Ten free rollers form the tread of a 160 mm mecanum wheel. One of these plates on each face of the hub holds their ends.

From the wheel's centre, z along its axis:
- Hub: seat at z = 31 mm, spigot 62.8 mm; four M4 screws at 45° and a 4 mm dowel at 0°, all on a 73 mm circle.
- Roller middles: radius 66 mm, every 36° from 18°. Axes lie at 45° to z; the end at this plate leans anticlockwise, seen from outside.
- Each axle end, with its washer, stops 32.5 mm from the roller's middle and takes an M5 screw along the axis.
- Rollers are 63 mm long, 21.2 mm wide at the ends.
- Nothing may reach radius 78 mm.
- Loads on one roller: 1,000 N radially, at worst all at one end, and 530 N along it, shared by both ends.
- Concrete dust; 600 a year, the same piece on both faces.

Every roller end needs a face square to an axis that leans 45°. Ten tabs folded from one laser-cut disc give that without welding or separate brackets. The same piece, turned over, suits the other face.

The tabs are 11 mm wide with round ends, which keeps them nearly 4 mm inside the tread. In 4 mm sheet, the bend's root is the weakest section. There half the 530 N, 14.5 mm out, gives 131 MPa. 1,000 N across the tab adds 186 MPa of shear by twisting it and 34 MPa directly, and its 11.9 mm lever bends the tab sideways, with 148 MPa at the edges. At the worst point, near the middle of one face, that makes about 410 MPa, 15% over S355's 355 MPa. So the plate must be cut from S500MC, whose 500 MPa is enough and which still takes the 6 mm bends.

Bends have a 6 mm inner radius, with a relief beside each fold. The 63 mm bore centres the plate, and the reamed dowel hole sets its angle, so that the tabs of both plates line up. Holes are drilled and reamed in one jig after folding. Zinc plating keeps rust off.

The part in CadQuery (millimetres):

```python
"""Right hand plate."""

import math
import cadquery as cq

ROLLERS = 10
ROLLER_CIRCLE = 66
ROLLER_SKEW = 45
TAB_SPAN, TAB_REACH, TAB_W, WHEEL_T, WHEEL_BEND = 73, 13, 11, 4, 1.5
HUB_SPIGOT = 63
HUB_CIRCLE = 73
HUB_DOWEL = 4
PLATE_FACE = (TAB_SPAN / 2 + TAB_REACH) * math.sin(math.radians(ROLLER_SKEW))
CLEARANCE = {3: 3.4, 3.5: 3.9, 4: 4.5, 5: 5.5, 6: 6.6, 8: 9}


def around(middle, half):
    return middle - half, middle + half


def turned(k, u, v):
    """A point of lobe k, from its radial and tangential distances."""
    a = math.radians(360 / ROLLERS * (k + 0.5))
    return u * math.cos(a) - v * math.sin(a), u * math.sin(a) + v * math.cos(a)


half = TAB_W / 2
skew = math.radians(ROLLER_SKEW)
fold = (TAB_SPAN / 2 - TAB_REACH) * math.cos(skew)
inner, outer = around(ROLLER_CIRCLE, half)
neck, relief = fold - 4.3, 2.8

# The bend takes up this much of the plate and of the tab, measured from the sharp corner
radius = (WHEEL_BEND + 1) * WHEEL_T
setback = radius * math.tan(skew / 2)
bend_start = fold - setback

# Flat disc: each lobe runs out to its bend, then back past a round relief and a notch
notch, notch_end = inner - WHEEL_T, fold + 0.01
lobe = [(inner + 1, -13), (outer - 3, -8), (outer + 1.5, -3.5), (outer + 3, 7), (outer, neck), (outer, bend_start), (inner, bend_start), (inner, neck)]
gap = [(inner - relief, bend_start), (notch, bend_start), (notch, notch_end), (inner - relief, notch_end), (inner - relief, 23)]

disc = cq.Workplane("XY", origin=(0, 0, PLATE_FACE)).moveTo(*turned(-1, *gap[-1]))
for k in range(ROLLERS):
    for u, v in lobe:
        disc = disc.lineTo(*turned(k, u, v))
    disc = disc.threePointArc(
        turned(k, inner - relief / 2, neck - relief / 2),
        turned(k, inner - relief, neck),
    )
    for u, v in gap:
        disc = disc.lineTo(*turned(k, u, v))

# Hub spigot, bolts and dowel
part = (
    disc.close()
    .moveTo(0, 0).circle(HUB_SPIGOT / 2)
    .polarArray(HUB_CIRCLE / 2, 45, 360, 4).circle(CLEARANCE[4] / 2)
    .moveTo(HUB_CIRCLE / 2, 0).circle(HUB_DOWEL / 2)
    .extrude(-WHEEL_T)
)

# One bend, turning down from the plate
bend = (
    cq.Workplane("XZ", origin=(ROLLER_CIRCLE, bend_start, PLATE_FACE))
    .moveTo(0, -WHEEL_T / 2)
    .rect(TAB_W, WHEEL_T)
    .revolve(ROLLER_SKEW, (0, -radius, 0), (-1, -radius, 0))
)

# One tab, square to its roller's axis
tab_plane = cq.Plane(
    origin=(ROLLER_CIRCLE, TAB_SPAN / 2 * math.sin(skew), TAB_SPAN / 2 * math.cos(skew)),
    xDir=(1, 0, 0),
    normal=(0, math.sin(skew), math.cos(skew)),
)
end = [(half * math.cos(a), half * math.sin(a)) for a in (math.radians(30 * k) for k in range(7))]
tab = cq.Workplane(tab_plane).moveTo(half, setback - TAB_REACH)
for point in end:
    tab = tab.lineTo(*point)
tab = (
    tab.lineTo(-half, setback - TAB_REACH)
    .close()
    .moveTo(0, 0).circle(CLEARANCE[5] / 2)
    .extrude(-WHEEL_T)
)

arm = bend.union(tab)
for k in range(ROLLERS):
    part = part.union(arm.rotate((0, 0, 0), (0, 0, 1), 360 / ROLLERS * (k + 0.5)))

result = part
```
